- Keeps dust out between a robot's connector plate and the cast face behind it.
- The plate is 136 by 290 mm, with 8 mm corners; the cast face is a little larger.
- The face has a window of 92 by 240 mm in its middle, which must stay open for plugs and cables.
- Six M6 screws at 57 mm either side of the middle, and at −132, 0 and +132 mm along it. Round each stands a steel sleeve, 8 mm across and 3.5 mm high, which sets the final gap.
- The face is left as cast; the plate is flat sheet.
- Opened now and then for service, and should seal again.
- 400 a year.

The sleeves stop the plate at 3.5 mm, so the gasket only has to be thicker than that by the right amount. I use closed-cell foam 5 mm thick. It is squeezed by 30%, enough to follow the rough casting, and it springs back when the plate comes off.

Its outline matches the plate and its window the casting's, which leaves bands 22 mm wide along the sides and 25 mm at the ends. The six holes are 8 mm, close round the sleeves, with at least 7 mm of foam on either side of each. The foam therefore runs unbroken inside the screws, and they need no seals of their own.

A steel-rule die cuts outline, window and holes in one stroke. Such a die is cheap enough for 400 pieces a year.

CAD program (CadQuery, mm):

```python
"""Connector gasket."""

import cadquery as cq

PANEL_SIZE = (136, 290)
PANEL_WINDOW = (92, 240)
FOAM = 5
LIMITER_D = 8
PANEL_SCREWS = [(x, y) for x in (-57, 57) for y in (-132, 0, 132)]


def panel(size, r):
    return cq.Workplane("XY").rect(*size).extrude(FOAM).edges("|Z").fillet(r)


screws = cq.Workplane("XY").pushPoints(PANEL_SCREWS).circle(LIMITER_D / 2).extrude(FOAM)

result = panel(PANEL_SIZE, 8).cut(screws).cut(panel(PANEL_WINDOW, 12))
```
